A robot's light arm, which carries a pollinating wand, swings sideways on a servo that must be held 46 mm out from the shoulder hub, on a fore-and-aft axis through the hub's centreline. The hub's face is 58 mm across, with a 22 mm well in its middle and four M3 threads on a 40 × 24 mm rectangle, the 24 along the swing axis. Two arm plates face each other 26.25 mm either side of the centreline: one is screwed to the servo's horn, 17.5 mm above the underside of the ears, the other holds a 623 bearing for an M3 screw. The servo's case is 40 × 20 and 28 deep below ears with holes on 48 × 10, and its lead plugs into the end nearest the hub, close to the bottom; the arm's walls sweep past 28 mm from the axis, the servo gives up to 5.4 N m, and five are made a year.

The piece is a pocket for the servo with a foot on the hub and a pivot behind. Openings lie on several sides, so I sinter it in PA12.

The body is 30 wide. Beside the pocket the walls are 4.7 mm thick, and 5.4 N m bends that section with only 5,400 / 3,720 = 1.5 MPa. The foot is a 58 mm disc 5 thick; a spigot in the hub's well centres it, and its screws stand outside the body where a key reaches them.

Under the pocket floor, in line with the shaft, a hexagonal recess holds an M3 nut that the servo then traps. A 5 mm boss, 1 high, meets only the inner ring of the 623 and keeps the plate off the body.

The servo goes in bare. An 18 mm channel, open on the bearing's side, then leads the plug to its socket. The nose is rounded to 10 mm and stays within about 21 mm of the axis, clear of the swinging arm.

The part in build123d (millimetres):

```python
"""Left yoke. Origin on the swing axis, level with the underside of the servo's ears; z runs along the shaft toward the horn,
-x toward the hub, whose centreline lies at z = -8.75."""

from build123d import *

CLEAR = {3: 3.4, 4: 4.5, 5: 5.5, 6: 6.6}
TAPPING_PILOT = 2.3
SERVO = dict(near=10, far=30, width=20, below=28, top=10, ear=7, ear_t=2.5, holes=(14, -34), row=5, hole=4.2, horn=17.5, horn_d=20, spline=5.9)  # standard case 40 x 20, holes 48 x 10
HUB_BOSS_D = 58
HUB_FACE = 60
HUB_WELL = 22
YOKE_FOOT, YOKE_SCREW, YOKE_HALF, YOKE_NOSE, YOKE_NUT_Z = 5, (12, 20), 15, 20, -31.5
YOKE_CHANNEL = (26, 18, -18)  # to the swing servo's socket: length, width, height of its roof
SWING_OUT = {"right": 130, "left": 106}  # from the side of the robot's torso to the swing axis; HUB_FACE is counted from there too
FORK = 26.25
X, Y, Z = Vector(1, 0, 0), Vector(0, 1, 0), Vector(0, 0, 1)
STANDING = (Align.CENTER, Align.CENTER, Align.MIN)
HANGING = (Align.CENTER, Align.CENTER, Align.MAX)


def at(point, z=Z, x=None):
    """A place at point whose z axis runs along z."""
    z = Vector(z).normalized()
    return Plane(origin=point, z_dir=z, x_dir=x or (Y if abs(z.X) > 0.9 else X - z * z.X)).location


def corners(x, y, about=(0, 0)):
    return [(about[0] + i * x, about[1] + j * y) for i in (-1, 1) for j in (-1, 1)]


def servo_holes(size):
    return [(x, side * size["row"]) for x in size["holes"] for side in (-1, 1)]


def servo_window(size):
    """The opening for the case of a servo whose shaft stands at the origin."""
    with BuildSketch() as window:
        with Locations(((size["near"] - size["far"]) / 2, 0)):
            RectangleRounded(size["near"] + size["far"] + 0.6, size["width"] + 0.6, 1.5)
    return window.sketch


YOKE_HOLES = corners(*YOKE_SCREW)


def idler_nut_room():
    """Under a servo's pocket, in line with its shaft: holds the nut of the idler screw."""
    with BuildPart() as room:
        with BuildSketch(Plane.XY.offset(YOKE_NUT_Z)):
            RegularPolygon(2.9, 6, major_radius=False)
        extrude(amount=4)
        with Locations((0, 0, YOKE_NUT_Z)):
            Cylinder(1.55, 5, align=HANGING)
    return room.part


side = "left"

reach, back = SWING_OUT[side] - HUB_FACE, SERVO["horn"] - 2 * FORK
floor, hub = -SERVO["below"] - 0.4, at((-reach, 0, SERVO["horn"] - FORK), X, Z)
with BuildPart() as body:
    with BuildSketch() as outline:
        with Locations((-reach, 0)):
            Rectangle(reach + YOKE_NOSE, 2 * YOKE_HALF, align=(Align.MIN, Align.CENTER))
        fillet(outline.vertices().group_by(Axis.X)[-1], 10)
    extrude(amount=back + 1)
    fillet(body.edges().group_by(Axis.Z)[0].sort_by(Axis.X)[1:], 3)
    with Locations((0, 0, back)):
        Cylinder(2.5, 1, align=STANDING)
    with Locations(hub):
        Cylinder(HUB_BOSS_D / 2, YOKE_FOOT, align=STANDING)
        Cylinder(HUB_WELL / 2 - 0.15, 2, align=HANGING)
        with Locations(YOKE_HOLES):
            Hole(CLEAR[3] / 2, YOKE_FOOT)
    extrude(servo_window(SERVO), floor, mode=Mode.SUBTRACT)
    # The servo goes in bare, and is plugged along a channel that is open on the idler's side.
    with Locations((-SERVO["far"], 0, YOKE_CHANNEL[2])):
        Box(*YOKE_CHANNEL[:2], HUB_BOSS_D / 2, align=(Align.MAX, Align.CENTER, Align.MAX), mode=Mode.SUBTRACT)
    with Locations(servo_holes(SERVO)):
        Hole(TAPPING_PILOT / 2, 9)
    add(idler_nut_room(), mode=Mode.SUBTRACT)

result = body.part
```
